- Lower half of a toy drone's removable battery, 100,000 a year. Datum: the bay floor it slides on, z 0; the bay's front stop, y 0; centreline x 0; mm.
- Bay: rails 24.9 apart, roof at z 11.35 including a lid. The belly under the pack is 1 thick and ends at y 45.3; the ground is at z −6.
- Contents: cell 22 × 40 × 8 on 0.5 tape, with 0.8 free above for swelling. An upright circuit board, 22.4 × 9.2 × 0.8, has its front at y 4.3.
- On the board's front: a connector 10.3 × 3.2 centred at z 8, reaching y 0, a USB Micro-B socket 7.5 × 2.45 facing down, and a charge lamp above the barb at x −7.6.
- Two sprung barbs in the bay floor, 3.7 wide and 0.9 high, at x ±7.6, catch at y 1.5. Fingers must pull the pack off them with about 8 N.
- The case must not feed a fire.

A case round a lithium cell should put itself out, so the tray is flame-retardant ABS (V0), injection moulded.

It is 24.8 mm wide and 49 mm long, with 1.0 mm walls and floor. The rim at z 10.3 leaves the 0.8 mm over the cell for swelling. Ribs on both sides of the board hold it upright. A window in the front wall opens upward, so board and connector drop in together.

Two windows in the floor, from y 1.5, take the barbs. The USB opening is also in the floor, where the belly covers it once the pack is in.

The end wall gives fingers something to pull. It hangs to z −3.4, which is 2.4 mm below the belly and 2.6 mm above the ground. It also stands out to 16.0 mm on each side for a pinch. A notch in its top edge locates the lid.

CAD program (build123d, mm):

```python
"""Battery tray. Here z 0 is the ground, 6 below the bay floor, and y 0 lies 12.9 behind the bay's front stop."""

import math
from build123d import *

WALL = 1.0
DRAFT = 1.0
RIB_DRAFT = 0.6
SHUT_OFF = 3  # the lean of a window's edges, where the mould's halves shut on each other
PLAY = 0.1
CORNER_R = 0.4  # inside corners
BELLY_Z = 5
FLOOR = BELLY_Z + WALL
LATCH_X = 7.6
LATCH_W = 4.4
LATCH_EDGE = -11.4
PACK_W, PACK_Y0, PACK_Y1 = 24.8, -12.9, 36.1
CELL_T = 8
TAPE = (16, 30, 0.5)
SWELL = 0.1 * CELL_T  # free room over the cell
TRAY_FLOOR, TRAY_R = FLOOR + WALL, 1
CELL_Z = TRAY_FLOOR + TAPE[2]
TRAY_TOP = CELL_Z + CELL_T + SWELL
LIP_Z, WING = 2.6, (16.2, 33.6)  # the end wall hangs below the belly as a pull lip, and stands out at each side for a pinch
LID_TAB_W, LID_TAB_H = 6, 1
CONTACT_Z = 14
CONTACT_W = 10.3
CONTACT_H = 3.2
CONTACT_L = 4.3
SOCKET_SILL = CONTACT_Z - CONTACT_H / 2 - PLAY
USB_W = 7.5
USB_H = 2.45
BOARD_T = 0.8
PACK_BOARD_Y = PACK_Y0 + CONTACT_L + BOARD_T


def both_halves(points):
    return [*points, *((-x, y) for x, y in reversed(points))]


def polygon(points, inset=0.0):
    with BuildSketch() as sketch:
        with BuildLine():
            Polyline(*points, close=True)
        make_face()
        if inset:
            offset(amount=-inset, kind=Kind.INTERSECTION)
    return sketch.sketch


def rectangle(x0, x1, y0, y1):
    return polygon([(x0, y0), (x1, y0), (x1, y1), (x0, y1)])


def rounded(width, height, radius, at=(0, 0)):
    with BuildSketch() as sketch:
        with Locations(at):
            RectangleRounded(width, height, radius)
    return sketch.sketch


def prism(outline, z0, z1, angle=DRAFT):
    """The outline drawn from z0 to z1, narrowing on the way by the draft."""
    way = (0, 0, math.copysign(1, z1 - z0))
    with BuildPart() as part:
        extrude(Pos(0, 0, z0) * outline, amount=abs(z1 - z0), dir=way)
        if angle:
            draft([face for face in part.faces() if abs(face.normal_at().Z) < 0.5], Plane((0, 0, z0), z_dir=way), angle)
    return part.part


def eased(shape, end, radius=CORNER_R):
    """Rounds the edges of the lowest (0) or the highest (-1) face."""
    with BuildPart() as part:
        add(shape)
        fillet(part.faces().sort_by(Axis.Z)[end].outer_wire().edges(), radius)
    return part.part


def pair(shape):
    """A feature of the right side, and its mirror image."""
    return [shape, shape.mirror(Plane.YZ)]


def latch_plan():
    """The sprung tongue in the bay floor that carries the right barb: x from and to, and the y of its tip."""
    return LATCH_X - LATCH_W / 2, LATCH_X + LATCH_W / 2, LATCH_EDGE - 0.2


def pack_plan(inset=0.0):
    return rounded(PACK_W - 2 * inset, PACK_Y1 - PACK_Y0 - 2 * inset, 1.6 - inset, (0, (PACK_Y0 + PACK_Y1) / 2))


def tray_skin():
    """A box whose end wall runs on downward as the pull lip, and to each side as a wing."""
    corner = (PACK_W / 2 - 0.3, PACK_Y1)
    with BuildSketch() as end_wall:
        add(polygon(both_halves([(corner[0] - 0.3, PACK_Y1 - 1.25), (WING[0] - 0.65, WING[1] - 1.05), WING, corner])))
        fillet(end_wall.vertices(), 0.45)
    with BuildPart() as skin:
        add(eased(prism(pack_plan(), TRAY_TOP, FLOOR, RIB_DRAFT), 0, TRAY_R))
        add(eased(prism(end_wall.sketch, TRAY_TOP, LIP_Z, RIB_DRAFT), 0, 0.25))
    return skin.part


def lid_tab(play=0.0):
    """Fills a notch in the tray's end wall."""
    return prism(rectangle(-LID_TAB_W / 2 - play, LID_TAB_W / 2 + play, PACK_Y1 - WALL - 5 * play, PACK_Y1 + 5 * play), TRAY_TOP, TRAY_TOP - LID_TAB_H - play)


def socket_window(reach=1):
    """In the tray's front wall, from that far ahead of it."""
    return prism(rectangle(-CONTACT_W / 2 - PLAY, CONTACT_W / 2 + PLAY, PACK_Y0 - reach, PACK_Y0 + 2), SOCKET_SILL, TRAY_TOP + 0.5, -SHUT_OFF)


inner, (x0, x1, _), face = PACK_W / 2 - WALL, latch_plan(), PACK_BOARD_Y - BOARD_T
with BuildPart() as tray:
    add(tray_skin())
    add(eased(prism(pack_plan(WALL), TRAY_TOP, TRAY_FLOOR, RIB_DRAFT), 0), mode=Mode.SUBTRACT)
    for y in (face - PLAY - 1.1, PACK_BOARD_Y + PLAY):  # ribs on either side of the board
        add(pair(prism(rectangle(inner - 1.2, inner + 0.4, y, y + 1.1), FLOOR + 0.5, TRAY_TOP - 1, RIB_DRAFT)))
    add(socket_window(), mode=Mode.SUBTRACT)
    add(lid_tab(PLAY), mode=Mode.SUBTRACT)
    # in the floor: the mouth of the charging socket, and windows for the latch; the charge lamp shines through the left one
    add(prism(rounded(USB_W + 0.5, USB_H + 0.3, 0.3, (0, face - USB_H / 2)), FLOOR - 0.1, TRAY_FLOOR + 0.1, -DRAFT), mode=Mode.SUBTRACT)
    add(pair(prism(rectangle(x0, x1, LATCH_EDGE, face - PLAY), FLOOR - 0.1, TRAY_FLOOR + 0.1, 0)), mode=Mode.SUBTRACT)

result = tray.part
```
